Under each rear motor of the drone we want a short landing foot that a guard can screw on and off by hand.

Datum is the flat underside of the motor mount, 32 mm across, with an M5 thread 7 mm deep at its centre. The front soles lie 128.5 mm below this level and 529 mm further forward. The battery's underside is 46 mm below it, and its rear edge 130 mm forward; keep that edge at least 10 mm off flat ground.

Loads: a bad landing puts twice the aircraft's 2.8 kg on one foot, 55 N, with 20 N of it sideways. Grass, mud and rain. Weight counts, as it sits far out on an arm. Quantity: 120 a year.

Length comes first. At 41 mm the line from this foot to the front soles passes about 16 mm under the battery's rear edge.

The shape is a hollow peg, sintered in PA12: round, light, and too few to pay for a mould. It tapers from 18 to 17 mm across with a 3 mm wall, open below. A side load of 20 N at the tip gives 20 × 32.5 = 650 N mm where the hollow ends, and even the plain 18 mm section would see only 650 / 459 mm³ = 1.4 MPa.

At the top it flares to 30.6 mm, which spreads the load over the mount's face and gives the fingers a grip.

An M5 × 10 hexagon bolt is bonded in from below. A pocket 8.3 mm across flats keys its head, so turning the foot turns the bolt. With 4 mm of nylon above the head, 6 mm of thread enters the mount's 7.

The part in CadQuery (millimetres):

```python
"""Rear stub."""

import math
import cadquery as cq

PRINT_BOND = 0.3
POD_D = 33
LEG_BOLT_SEAT = 4
LEG_BOSS_H = 8.5
STUB_H, STUB_NECK, STUB_D = 41, 14, (18, 17)
CLEAR = {1.6: 1.8, 2: 2.4, 2.2: 2.5, 2.5: 2.9, 3: 3.4, 5: 5.5}
HEX_HEAD = (8, 3.5)  # ISO 4017 M5: across flats, and height


def outline(corners):
    """A face through corners (x, y) or (x, y, radius)."""
    points = [c[:2] for c in corners]
    face = cq.Sketch().polygon(points + points[:1])
    for x, y, *radius in corners:
        if radius:
            face = face.reset().vertices(cq.selectors.NearestToPointSelector((x, y, 0))).fillet(radius[0])
    return face.reset()


def spun(corners):
    """Revolves corners (radius, height) about the Z axis."""
    return cq.Workplane("XZ").placeSketch(outline(corners)).revolve(360, (0, 0, 0), (0, 1, 0))


def leg_bolt_seat():
    """Keys the head of the bolt by which a leg or stub is screwed on by hand"""
    across_flats = HEX_HEAD[0] + PRINT_BOND
    head = (
        cq.Workplane("XY", origin=(0, 0, -LEG_BOSS_H))
        .polygon(6, 2 * across_flats / math.sqrt(3))
        .extrude(LEG_BOSS_H - LEG_BOLT_SEAT)
    )
    shank = cq.Workplane("XY").circle(CLEAR[5] / 2).extrude(-LEG_BOLT_SEAT)
    return head.union(shank)


top, tip = STUB_D[0] / 2, STUB_D[1] / 2
stub = spun([
    (0, 0),
    (POD_D / 2 - 1.2, 0),
    (POD_D / 2 - 1.8, -3.5, 3),
    (top, -STUB_NECK + 1.5, 8),
    (tip, -STUB_H, 2),
    (tip - 3, -STUB_H),
    (top - 3, -LEG_BOSS_H),
    (0, -LEG_BOSS_H),
])

result = stub.cut(leg_bolt_seat())
```
